Design the left wall of a cabinet's upper casing, which holds an insulated cold chamber and overhangs the base at the front. In side view x runs forward from the rear plane and z up from the casing's lower edge.
- Outline, to lie flush with its neighbours: (0, 0), (460, 0), (698.3, 111.1), (743.8, 280.7), (0, 480) mm.
- A folded belly sheet meets the inner face along the bottom, slope and front; this joint is never undone.
- Rear panel on x = 0: 4.8 mm tapping screws at z = 84, 251 and 419, 12 mm in from the wall's outer face.
- Deck on the sloping top: the same screws at 110, 380 and 700 mm down the slope from the rear corner, also 12 mm in.
- A cover passes 1.5 mm outside the wall, so nothing may stand out.
- Load: a 400 N lean, at worst all on this side, downward on the top edge at x = 720.
- 150 a year.

This wall carries 400 N on an overhang and gives the deck and rear panel something to screw to. It is 1.52 mm steel sheet, laser-cut, folded, welded to the belly and powder coated.

Standing on edge, thin sheet is ample. Where the overhang starts, at x = 460, the wall is 357 mm high, so the bending stress is 400 x 260/(1.52 x 357²/6) = 3.2 MPa.

Only the rear and top edges turn inward, by 22 mm. They carry three 3.7 mm pilot holes each, and the outside stays smooth under the cover. The bottom, slope and front stay flat because the belly is welded along them.

At the upper rear corner the rear flange stops 50 mm short and the top flange 30 mm short, which keeps the two folds well apart. The highest rear screw hole still has 9 mm of flange above it.

The model, in FreeCAD:

```python
"""Upper side left, as seen from the front.

z = 0 is the floor, so the casing's lower edge lies at z = 520; y = 0 is the cabinet's middle.
"""

import math
import FreeCAD as App
import Part
from FreeCAD import Vector

FORE = Vector(1, 0, 0)
DOWN = Vector(0, 0, -1)
PILOT = 3.7


def sin(a):
    return math.sin(math.radians(a))


def cos(a):
    return math.cos(math.radians(a))


DEPTH, HALF = 460, 295
SHEET = 1.52
BEND, FLANGE = 2, 22
SCREW_Y = HALF - 12
SEAM = 520
DECK_Z = 1000
BELLY_ANGLE, SLOPE = 25, 15
DECK = App.Placement(Vector(0, 0, DECK_Z), App.Rotation(Vector(0, 1, 0), SLOPE))  # x runs down the slope, z = 0 is the deck's underside
DECK_L = 770
REAR_SCREWS = [Vector(0, -SCREW_Y, z) for z in (604, 771, 939)]
DECK_SCREWS = [Vector(x, -SCREW_Y, 0) for x in (110, 380, 700)]


def flange(length):
    """A flange with its bend: x points into the sheet, y along the flange's height, z along the fold."""
    outer = BEND + SHEET
    k = math.sqrt(0.5)
    a, b = Vector(0, FLANGE, 0), Vector(0, outer, 0)
    c, d = Vector(outer, 0, 0), Vector(outer, SHEET, 0)
    e, f = Vector(SHEET, outer, 0), Vector(SHEET, FLANGE, 0)
    outer_mid = Vector(outer - outer * k, outer - outer * k, 0)
    inner_mid = Vector(outer - BEND * k, outer - BEND * k, 0)
    section = Part.Wire([
        Part.makeLine(a, b),
        Part.Arc(b, outer_mid, c).toShape(),
        Part.makeLine(c, d),
        Part.Arc(d, inner_mid, e).toShape(),
        Part.makeLine(e, f),
        Part.makeLine(f, a),
    ])
    return Part.Face(section).extrude(Vector(0, 0, length))


# The flat of the side, which ends where the bends begin
inset = BEND + SHEET
belly = (DECK_L - DEPTH * cos(SLOPE) - (DECK_Z - SEAM) * sin(SLOPE)) / cos(BELLY_ANGLE + SLOPE)
corners = [
    Vector(inset, -HALF, DECK_Z - inset * sin(SLOPE) / cos(SLOPE) - inset / cos(SLOPE)),
    Vector(inset, -HALF, SEAM),
    Vector(DEPTH, -HALF, SEAM),
    Vector(DEPTH + belly * cos(BELLY_ANGLE), -HALF, SEAM + belly * sin(BELLY_ANGLE)),
    DECK.multVec(Vector(DECK_L, -HALF, -inset)),
]
wall = Part.Face(Part.makePolygon(corners + corners[:1])).extrude(Vector(0, SHEET, 0))

# Flanges turned inward, short of the corners
rear_flange = flange(DECK_Z - SEAM - 50 - 3)
rear_flange.translate(Vector(0, -HALF, SEAM + 3))

deck_place = DECK * App.Placement(Vector(30, -HALF, 0), App.Rotation(Vector(0, 1, 0), 90))
deck_flange = flange(DECK_L - 30 - 4).transformed(deck_place.toMatrix())

side = wall.multiFuse([rear_flange, deck_flange]).removeSplitter()

# Pilot holes for the rear and deck screws
holes = [Part.makeCylinder(PILOT / 2, SHEET + 2, p - FORE, FORE) for p in REAR_SCREWS]
deck_down = DECK.Rotation.multVec(DOWN)
holes += [Part.makeCylinder(PILOT / 2, SHEET + 2, DECK.multVec(p) - deck_down, deck_down) for p in DECK_SCREWS]

result = side.cut(holes).removeSplitter()
Part.show(result)
```
